The roof of a toy truck's open cab hangs on one post at its back. The left door has to tie that roof to the post and the hood, and still let a child see in. Take as datum the point on the step where the door's lower rear corner stands. The step runs level for 26.5 mm forward, then the fender climbs at 41° out of a 6 mm corner. The post's side, with its rounded edge, reaches 13.5 mm ahead up to a height of 38 mm, and 4.5 mm ahead above that. The hood's side starts 36.5 mm ahead and is 42.5 mm high there. The roof's underside rises from 55 mm at the post to 57 mm at 39 mm ahead, and the roof is about 10 mm thick. All body edges are rounded to 1.5 mm. A 200 N lean on the roof is shared by two doors. Yearly need: 2,000.

This is a brace with a window in it. I rout it from 4 mm maple and glue its flat inner face to the cab.

It is 60 mm high, so it laps the flat of the roof's side by 3.5 mm at the post and about 2 mm at the front. That strip is some 80 mm², and 100 N on it makes about 1.3 MPa in the glue. The front edge stands 47 mm ahead and laps the hood by 10.5 mm.

The lower edge follows the step and the fender's slope, with 0.2 mm of gap along the truck, so the door seats on the step and not on the slope.

The window is 29 mm long and 17.5 mm high. The narrowest web, at the front, is 5.5 mm wide. Its corners are rounded to 1.7 mm or more, so a 3 mm cutter can make them. The outer edges are eased by 1 mm.

The part in FreeCAD (millimetres):

```python
"""Left door."""

import math
import FreeCAD as App
import Part
from FreeCAD import Vector

EASE = 1  # edge radius of the small boards
AXLE_X = (39, 90, 208)
STEP_END = -38
WING_SLOPE = 41
DOOR_T, DOOR_X, DOOR_L, DOOR_H, DOOR_GAP = 4, 143.5, 47, 60, 0.2
DOOR_KNEE = AXLE_X[2] + STEP_END - DOOR_X - DOOR_GAP
DOOR = [(0, 0, 1.5), (DOOR_KNEE, 0, 6), (DOOR_L, (DOOR_L - DOOR_KNEE) * math.tan(math.radians(WING_SLOPE)), 1.5),
        (DOOR_L, 40, 5), (36, DOOR_H, 3), (2, DOOR_H, 1.5)]
WINDOW = [(12.5, 34, 2.5), (42.5, 34, 1.7), (34, 51.5, 5), (12.5, 51.5, 2.5)]  # each corner: forward, up, radius


def rounded(corners, thickness):
    """A board on z = 0 inside a polygon that has a radius at each corner."""
    points = [Vector(x, y, 0) for x, y, radius in corners]
    board = Part.Face(Part.makePolygon(points + points[:1])).extrude(Vector(0, 0, thickness))
    for x, y, radius in corners:
        middle = Vector(x, y, thickness / 2)
        edge = min(board.Edges, key=lambda e: e.CenterOfMass.distanceToPoint(middle))
        board = board.makeFillet(radius, [edge])
    return board


def make_right_door():
    door = rounded(DOOR, DOOR_T)
    door = door.makeFillet(EASE, [e for e in door.Edges if e.CenterOfMass.z > DOOR_T - 0.01])
    return door.cut(rounded(WINDOW, DOOR_T))


result = make_right_door().mirror(Vector(0, 0, 0), Vector(0, 0, 1))
Part.show(result)
```
